- Left wall of a tracked slope mower; it joins track, drive, deck lift and hood.
- Coordinates (x rearward, z above ground) in mm.
- Drive motor: 116 body through the wall at (170, 337); M8 screws at (109, 277), (231, 277), (135, 227), (205, 227). A 4 mm plate backs the wall there.
- Lift pins, 12 diameter: (−308, 296), (−12, 296).
- Track beam: its top meets the outer face at z 146 to 150, back to x 288. Two 6 mm gussets stand on it against the outer face, at x −210 and 68, up to z 314.
- Hood: nose at x −424, top on radius 800 about (25, −259); M6 screws at (−412, 304), (−412, 380), (−366, 426), (−236, 486), (−93, 521).
- Frame tabs, 20 × 3: (−82, 277.5), (−82, 314.5), (−375, 310.5); 3 × 16: (−393.5, 294).
- Fan, 88 bore, at (400, 396), holes 82.5 square; charging socket, 24 across, at (378, 485), its two M4 screws 42 apart along x.
- Starter hole, 7 diameter: (2, 527); spare hole, 14 diameter: (−350, 283).
- Track pull 860 N, 90 outside the wall.
- Outdoors; 400 a year.

One sheet can hold every one of these positions, so I cut the wall from 3 mm S235 by laser. All the holes but one then come from one set-up and line up with the slots for the frame's tabs, which have 0.2 mm of play on each side.

The front edge follows the hood's curve. A leg reaches down to z 146, flush with the underside of the beam's top, and gives a weld about 500 mm long. That length carries the track's loads into the wall, and the two gussets keep their 90 mm of overhang from bending the 3 mm sheet.

Four windows take out metal between the load paths and let air through. The free top edge behind the hood would be floppy, so two folds give it an inward flange 25 mm wide with a 22 mm lip, 334 mm long. Reliefs at both ends keep the bend from tearing the sheet.

A 7 mm hole lies less than 1 mm from the bend. It is drilled after folding, so that it stays round.

CAD program (build123d, mm):

```python
"""Left side plate."""

import math
from build123d import *

LEFT, RIGHT = -1, 1
PLATE = 3
BEAM_T = 4
M4_HOLE = 4.5
M6_HOLE = 6.6
M8_HOLE = 9
BIG_STUD_HOLE = 6
NOSE_X, TAIL_X, NOSE_BOTTOM = -424, 486, 282
HOOD_CENTRE, HOOD_R = (25, -259), 800
HOOD_FRONT, HOOD_REAR = 32.5, 6.2  # where the roll starts and ends, in degrees from upright
TOP_SLOPE, TOP_LENGTH = 1, 432  # the top edge rises to the rear
FLANGE_LENGTH, FLANGE_WIDTH, FLANGE_LIP = 334, 25, 22
FRONT_WINDOW = [(-395, 347, 6), (-395, 394, 10), (-155, 491, 6), (-141, 467, 14), (-113, 463, 6), (-113, 316, 6), (-358, 316, 5), (-367, 341, 18)]
UPPER_WINDOW = [(-72, 423, 8), (-72, 495, 12), (-48, 501, 10), (-42, 516, 4), (46, 516, 4), (101, 415, 8), (73, 372, 9)]
LOWER_WINDOW = [(-70, 330, 4), (-70, 383, 9), (74, 316, 2), (-50, 316, 3), (-54, 328, 8)]
REAR_WINDOW = [(121, 511, 20), (272, 511, 9), (287, 393, 23), (144, 456, 24)]
SPARE_HOLE, STARTER_HOLE = (-350, 283, 14), (2, 527, 7)  # x, z, diameter
HOOD_SCREW_R, HOOD_SCREW_ANGLES = 789, (29.7, 19.3, 8.6)
NOSE_SCREW_X, NOSE_SCREW_Z = -412, (304, 380)
FAN_AT, SOCKET_AT, SOCKET_HOLE, SOCKET_PITCH = (400, 396), (378, 485), 24.5, 42
OUTLET_SLOTS = 14  # air outlet in the right side plate
TAB, TAB_PLAY = 20, 0.2
RAIL_H = 40
RAIL_TAB_X = -82
CROSS_X = (-395, -289)
CROSS_TAB = (-375, 294)
CORNER_TOP = 312
P_CLIP_X = (-110, 35, 185)
P_CLIP_Z = 259
P_CLIP_REACH = 19
BEAM_TOP = 150
SPROCKET_AT = (170, 277)
MOTOR_OFFSET = 60
MOTOR_D = 116
MOTOR_SCREWS = [(-61, 0), (61, 0), (-35, -50), (35, -50)]  # about the output shaft
PIVOT_X, PIVOT_Z = (-308, -12), 296
PIN_HOLE = 12.5
FAN_P = 82.5  # pitch of the four screw holes
FAN_BORE = 88.2  # air duct's inner diameter


def polar(r, degrees, centre=(0, 0)):
    return (centre[0] + r * math.cos(math.radians(degrees)), centre[1] + r * math.sin(math.radians(degrees)))


def rounded(corners, bows=None):
    """A face through corners (u, v) or (u, v, radius). bows: a point on each edge that is an arc, by the edge's number."""
    with BuildSketch() as face:
        with BuildLine():
            for k, (a, b) in enumerate(zip(corners, corners[1:] + corners[:1])):
                if bows and k in bows:
                    ThreePointArc(a[:2], bows[k], b[:2])
                else:
                    Line(a[:2], b[:2])
        make_face()
        for radius in sorted({corner[2] for corner in corners if corner[2:] and corner[2]}):
            fillet([v for v in face.vertices() if any(c[2:] == (radius,) and math.dist(c[:2], (v.X, v.Y)) < 1e-4 for c in corners)], radius)
    return face.sketch


def folded(path, t, radius=None):
    """The section of a folded sheet. path runs along one face, and the metal lies to its left."""
    points = [Vector(*p) for p in path]
    ways = [(b - a).normalized() for a, b in zip(points, points[1:])]
    near, far, r = [], [], radius or t
    for k, p in enumerate(points):
        a, b = ways[max(k - 1, 0)], ways[min(k, len(ways) - 1)]
        q = p + Vector(-a.Y - b.Y, a.X + b.X) * (t / (1 + a.dot(b)))
        turn = a.cross(b).Z
        radii = (0, 0) if abs(turn) < 1e-6 else (r + t, r) if turn > 0 else (r, r + t)
        near.append((p.X, p.Y, radii[0]))
        far.append((q.X, q.Y, radii[1]))
    return rounded(near + far[::-1])


def at(x, y, z, way=(0, 0, 1), along=None):
    """A place whose z points along way, and its x along along."""
    return Plane((x, y, z), x_dir=along or ((0, 1, 0) if abs(way[0]) > 0.5 else (1, 0, 0)), z_dir=way).location


def on_hood(angle, r=HOOD_R):
    return polar(r, 90 + angle, HOOD_CENTRE)


def nose_corner(depth=0):
    """Where the hood's straight run meets the nose, at that depth under the skin."""
    x, z = on_hood(HOOD_FRONT, HOOD_R - depth)
    return (NOSE_X + depth, z - (x - NOSE_X - depth) * math.tan(math.radians(HOOD_FRONT)))


def on_top(along, down=0):
    """A point by the side plate's top edge, measured from the hood's end."""
    return polar(down, TOP_SLOPE - 90, polar(along, TOP_SLOPE, on_hood(HOOD_REAR)))


HOOD_SCREWS = [on_hood(a, HOOD_SCREW_R) for a in HOOD_SCREW_ANGLES]
NOSE_SCREWS = [(NOSE_SCREW_X, z) for z in NOSE_SCREW_Z]
FAN_SCREWS = [(FAN_AT[0] + a * FAN_P / 2, FAN_AT[1] + b * FAN_P / 2) for a in (-1, 1) for b in (-1, 1)]
SOCKET_SCREWS = [(SOCKET_AT[0] + a * SOCKET_PITCH / 2, SOCKET_AT[1]) for a in (-1, 1)]
P_CLIP_STUDS = [(x, P_CLIP_Z - P_CLIP_REACH) for x in P_CLIP_X]
side = LEFT

sheet = Plane.XZ.offset(0 if side == RIGHT else -PLATE)
bend, relief, end = 2 * PLATE, 3 * PLATE, PLATE + FLANGE_LENGTH
edge = [(NOSE_X, NOSE_BOTTOM, 6), (*nose_corner(), 4), on_hood(HOOD_FRONT), on_top(0), on_top(0, relief), on_top(PLATE, relief), on_top(PLATE, bend),
        on_top(end, bend), on_top(end, relief), on_top(end + PLATE, relief), on_top(end + PLATE), (*on_top(TOP_LENGTH), 25),
        (TAIL_X, 455, 30), (TAIL_X, 303, 25), (358, 228, 20), (358, BEAM_TOP - BEAM_T, 6),
        (-222, BEAM_TOP - BEAM_T, 4), (-222, 234, 12), (-250, 263, 35), (-406, 263, 25)]
with BuildPart() as plate:
    with BuildSketch(sheet):
        add(rounded(edge, {2: on_hood((HOOD_FRONT + HOOD_REAR) / 2)}))
        add(rounded(FRONT_WINDOW, {1: (-280, 456)}), mode=Mode.SUBTRACT)
        add(rounded(UPPER_WINDOW, {5: (85, 395), 6: (0, 408)}), mode=Mode.SUBTRACT)
        add(rounded(LOWER_WINDOW, {1: (0, 364)}), mode=Mode.SUBTRACT)
        add(rounded(REAR_WINDOW), mode=Mode.SUBTRACT)
        holes = [(HOOD_SCREWS + NOSE_SCREWS, M6_HOLE), ([SPARE_HOLE[:2]], SPARE_HOLE[2]),
                 ([(x, PIVOT_Z) for x in PIVOT_X], PIN_HOLE), ([(SPROCKET_AT[0], SPROCKET_AT[1] + MOTOR_OFFSET)], MOTOR_D + 0.6),
                 ([(SPROCKET_AT[0] + u, SPROCKET_AT[1] + v) for u, v in MOTOR_SCREWS], M8_HOLE), (FAN_SCREWS, M4_HOLE)]
        if side == LEFT:
            holes += [([FAN_AT], FAN_BORE - 2), (SOCKET_SCREWS, M4_HOLE), ([SOCKET_AT], SOCKET_HOLE)]
        else:
            holes += [(P_CLIP_STUDS, BIG_STUD_HOLE)]
        for places, d in holes:
            with Locations(*places):
                Circle(d / 2, mode=Mode.SUBTRACT)
        if side == RIGHT:
            with Locations(FAN_AT), PolarLocations(32, OUTLET_SLOTS):
                SlotOverall(28, 5, mode=Mode.SUBTRACT)
        # slots for the tabs of the rail, the corner plate and the cross member
        with Locations(*[(RAIL_TAB_X, PIVOT_Z + a * (RAIL_H - PLATE) / 2) for a in (-1, 1)], (CROSS_TAB[0], CORNER_TOP - PLATE / 2)):
            Rectangle(TAB + 2 * TAB_PLAY, PLATE + 2 * TAB_PLAY, mode=Mode.SUBTRACT)
        with Locations((CROSS_X[0] + PLATE / 2, CROSS_TAB[1])):
            Rectangle(PLATE + 2 * TAB_PLAY, TAB - 4 + 2 * TAB_PLAY, mode=Mode.SUBTRACT)
    extrude(amount=PLATE)
    # top flange with its return lip
    (x, z), (ux, uz) = on_top(PLATE), polar(1, TOP_SLOPE)
    path = [(0, -bend - 1), (0, 0), (-side * FLANGE_WIDTH, 0), (-side * FLANGE_WIDTH, -FLANGE_LIP)]
    extrude(Plane((x, 0, z), x_dir=(0, 1, 0), z_dir=(ux, 0, uz)) * folded(path[::side], PLATE), amount=FLANGE_LENGTH, dir=(ux, 0, uz))
    with Locations(at(STARTER_HOLE[0], 0, STARTER_HOLE[1], (0, 1, 0))):
        Cylinder(STARTER_HOLE[2] / 2, 3 * PLATE, mode=Mode.SUBTRACT)

result = plate.part
```
